Four places on a standing wheelchair's welded frame need the same hinge lug: two where the rear frame folds, two where the backrest tilts. That makes 160 a year.

The lug stands on the flat side of a 20 mm wide aluminium box tube. The hinge axis lies 18 mm from that face and crosses the tube. Two flanged bronze bushes go in, one from each side: 14 mm outside, 9 mm long, with a flange 20 mm in diameter and 1.8 mm thick. A 10 mm pin turns in them. At the fold, lug and flanges must fit with some side play in a fork 25 mm wide. At the backrest the pin is held on one side only, by a post whose middle lies 22.5 mm outward of the lug's. There the frame's spine also crosses the hinge axis, between the two lugs.

The worst load is 1,900 N on one pin in a bump, in any direction across the axis. Lugs on opposite sides must line up. Metal beside the weld is good for 110 MPa.

Two bushes of 9 mm ask for a lug of at least 18 mm. 20 mm plate holds both with 2 mm between them, and with the flanges it measures 23.6 mm, so the fork keeps 0.7 mm of play on each side. It is also as wide as the tube that it stands on. At the fold the pin's pressure is 1,900 / (10 x 18) = 11 MPa. At the backrest the pin overhangs, and the full load would press the outer bush with up to 1,900 x (22.5 + 5.5) / 11 = 4,840 N, or 4,840 / (10 x 9) = 54 MPa. Bronze bears that in a hinge that turns slowly and seldom.

The material is 6061, to weld to the frame. The outline is laser cut: a 30 mm foot, slightly tapered sides and a rounded head, with 7 mm of metal left round the 14 mm bore. A full load across the lug bends its foot by 1,900 x 18 = 34 N m, or 11 MPa. At the backrest the overhang would also tip the foot sideways by up to 1,900 x 22.5 = 43 N m, or 21 MPa, or twist it by as much, for 15 MPa of shear. All this stays far below 110 MPa.

Welding would pull a finished bore out of line, so each is drilled and reamed afterwards, in one clamping with its twin and from its own outer side: at the backrest the spine bars the way from lug to lug.

CAD program (FreeCAD, mm):

```python
"""Pivot lug. Carries two bushes; its foot, toward +x, stands on a frame tube.

The origin is on the hinge axis; LUG_REACH runs from there to the tube's middle."""

import FreeCAD as App
import Part
from FreeCAD import Vector

LUG_REACH = 28
LIGHT = (20, 20, 3)  # w, h, wall
HALF = LIGHT[0] / 2
LUG_T = 20
BUSH_D = 14


def plate(outline, thickness, *holes):
    """A flat piece on z = 0 from its corners (x, y, radius) and its holes (diameter, places)."""
    points = [Vector(x, y, 0) for x, y, radius in outline]
    flat = Part.Face(Part.makePolygon(points + points[:1])).extrude(Vector(0, 0, thickness))
    for x, y, radius in outline:
        middle = Vector(x, y, thickness / 2)
        corner = [e for e in flat.Edges if e.CenterOfMass.distanceToPoint(middle) < 1e-3]
        flat = flat.makeFillet(radius, corner)
    for d, places in holes:
        for x, y in places:
            flat = flat.cut(Part.makeCylinder(d / 2, thickness, Vector(x, y, 0)))
    return flat


foot = LUG_REACH - HALF

result = plate([(foot, -15, 0.5), (foot, 15, 0.5), (-14, 14, 13), (-14, -14, 13)], LUG_T, (BUSH_D, [(0, 0)]))
Part.show(result)
```
